We need the port half of a cargo drone's nose skin, 30 a year. It keeps rain and a 0.8 kPa airstream off the batteries and electronics; frames inside carry the other loads.

Datum: x to port from the centre plane, y aft, z up. Outer surface:
- y -880: circle of radius 80 about z 300
- y -600: half width 148, z 196 to 516
- y -305.5: half width 175, z 196 to 592

It butts against the starboard half at x 0 and, above z 425, against other skins at y -305.5. Below that a removable cargo skin starts 0.9 mm aft of y -305.5. It is supported by a ring at the front end and by frames at y -620 and -310.

These pass through it:
- a 13 mm skid spigot, upward at x 60, y -335
- an 18 mm rangefinder barrel, downward at x 26, y -520
- two 4 mm hoses side by side, through the top at x 8, y -728

The shell only has to hold its shape against 0.8 kPa between supports about 300 mm apart, so a thin sheet will do. I use ABS, 1 mm thick when formed, then drilled and painted. At 30 a year one tool serves for years.

The tool is hollow. The outer face then lies on the tool and comes out true, and any uneven thinning shows inside.

Splitting at the centre plane makes it possible to draw the part. The skin leans in by 1.5 degrees from that plane, so nothing hooks behind the tool's rim. Each edge stops 0.09 mm short of its joint, so the halves meet without riding up on each other.

The holes are 15 mm for the skid spigot, which leaves 1 mm all round, 18.3 mm for the rangefinder, and 11 mm for the two hoses, which need 8 mm side by side.

The model, in FreeCAD:

```python
"""Port nose shell."""

import math
import FreeCAD as App
import Part
from FreeCAD import Vector

SKIN = 1
SEAM = 0.09
DRAFT = 1.5  # the skin leans in from the waist and from the centre plane
WAIST = 450  # height of the hull's widest line from y -330 to 345
NOSE_Y = -880
BAY_FRONT = -310
CONE_Y = 1200
TAIL_Y = 1550
NOSE_Z, NOSE_R, TAIL_Z, TAIL_R = 300, 80, 545, 37
HULL = [  # y, half width, keel, crown, widest line, fullness above and below it
    (NOSE_Y, NOSE_R, NOSE_Z - NOSE_R, NOSE_Z + NOSE_R, NOSE_Z, 2, 2),
    (-760, 118, 203, 448, 335, 2.1, 2.3),
    (-600, 148, 196, 516, 388, 2.15, 2.6),
    (-450, 166, 195, 564, 432, 2.2, 2.8),
    (-330, 174, 196, 589, WAIST, 2.25, 2.9),
    (-100, 179, 198, 610, WAIST, 2.35, 2.9),
    (100, 174, 200, 610, WAIST, 2.4, 2.9),
    (345, 160, 212, 604, WAIST, 2.35, 2.7),
    (500, 144, 245, 600, 456, 2.3, 2.5),
    (700, 120, 308, 597, 472, 2.3, 2.35),
    (900, 96, 375, 595, 492, 2.25, 2.25),
    (1100, 75, 432, 594, 514, 2.15, 2.15),
    (CONE_Y, 65, 455, 593, 524, 2.1, 2.1),
    (1400, 48, 490, 587, 538, 2, 2),
    (TAIL_Y, TAIL_R, TAIL_Z - TAIL_R, TAIL_Z + TAIL_R, TAIL_Z, 2, 2)]
FRAME_T = 9
SILL_FROM = BAY_FRONT + FRAME_T / 2
PITOT_Z = 462
PITOT_HOLE, RANGER, RANGER_D = (8, -728), (26, -520), 18
ARCH_YS = (-335, 380)
SKID_BOLT_X = 60
SKID_SPIGOT_D = 13


def between(rows, y):
    """The row at y, on smooth curves that pass through the given rows and never overshoot them."""
    k = min(max(sum(row[0] <= y for row in rows) - 1, 0), len(rows) - 2)
    step = rows[k + 1][0] - rows[k][0]
    t = (y - rows[k][0]) / step

    def slope(i, j):
        rates = [(b[j] - a[j]) / (b[0] - a[0]) for a, b in zip(rows[max(i - 1, 0):i + 1], rows[max(i, 1):i + 2])]
        p, q = rates[0], rates[-1]
        return 2 * p * q / (p + q) if p * q > 0 else 0

    return [(1 - t) ** 2 * ((1 + 2 * t) * rows[k][j] + t * step * slope(k, j))
            + t * t * ((3 - 2 * t) * rows[k + 1][j] + (t - 1) * step * slope(k + 1, j))
            for j in range(1, len(rows[0]))]


def skin_point(y, angle, inset=0.0):
    """A point of the skin at station y, so many degrees up from the port side, and inset below the surface."""
    if inset:
        lengthwise = skin_point(y + 1, angle) - skin_point(y - 1, angle)
        normal = lengthwise.cross(skin_point(y, angle + 1) - skin_point(y, angle - 1))
        normal.normalize()
        return skin_point(y, angle) - Vector(normal.x, 0, normal.z) * (inset / (1 - normal.y ** 2))
    half, keel, crown, widest, upper, lower = between(HULL, y)
    c, s = math.cos(math.radians(angle)), math.sin(math.radians(angle))
    high, power = (crown - widest, upper) if s > 0 else (widest - keel, lower)
    r = (abs(c) ** power + abs(s) ** power) ** (-1 / power)
    x, z, lean = half * r * c, high * r * s, math.tan(math.radians(DRAFT))
    return Vector(x * (1 - lean * abs(z) / half * c * c), y, widest + z * (1 - lean * abs(x) / high * s * s))


def skin_where(y, first, last, test):
    """The point of the skin between two angles at which test stops being true."""
    for _ in range(20):
        middle = (first + last) / 2
        first, last = (middle, last) if test(skin_point(y, middle)) else (first, middle)
    return skin_point(y, first)


def curve(points):
    spline = Part.BSplineCurve()
    spline.interpolate(Points=points, Parameters=[float(k) for k in range(len(points))])
    return spline.toShape()


def stations(first, last, step=45):
    count = max(math.ceil((last - first) / step), 3)
    return [first + (last - first) * k / count for k in range(count + 1)]


def half_line(y, inset=0.0):
    """Points across the port half of the hull, from seam to seam."""
    points = [skin_point(y, -90 + 9 * k, inset) for k in range(21)]
    for k in (0, -1):
        points[k] = points[k] + Vector(SEAM, 0, 0)
    return points


def shell_section(y):
    outer, inner = half_line(y), half_line(y, SKIN)[::-1]
    return Part.Wire([
        curve(outer),
        Part.LineSegment(outer[-1], inner[0]).toShape(),
        curve(inner),
        Part.LineSegment(inner[-1], outer[0]).toShape()])


def belly_hole(x, y, d):
    z = skin_where(y, -90, 0, lambda p: p.x < x).z
    return Part.makeCylinder(d / 2, 2 * d + 4, Vector(x, y, z - d), Vector(0, 0, 1))


sections = [shell_section(y) for y in stations(NOSE_Y + SEAM, SILL_FROM - SEAM)]
shell = Part.makeLoft(sections, True, False, False, 8)

nose_holes = [
    belly_hole(SKID_BOLT_X, ARCH_YS[0], SKID_SPIGOT_D + 2),
    belly_hole(*RANGER, RANGER_D + 0.3),
    Part.makeCylinder(11 / 2, 26, Vector(*PITOT_HOLE, PITOT_Z + 12), Vector(0, 0, -1))]

result = shell.cut(nose_holes)
Part.show(result)
```
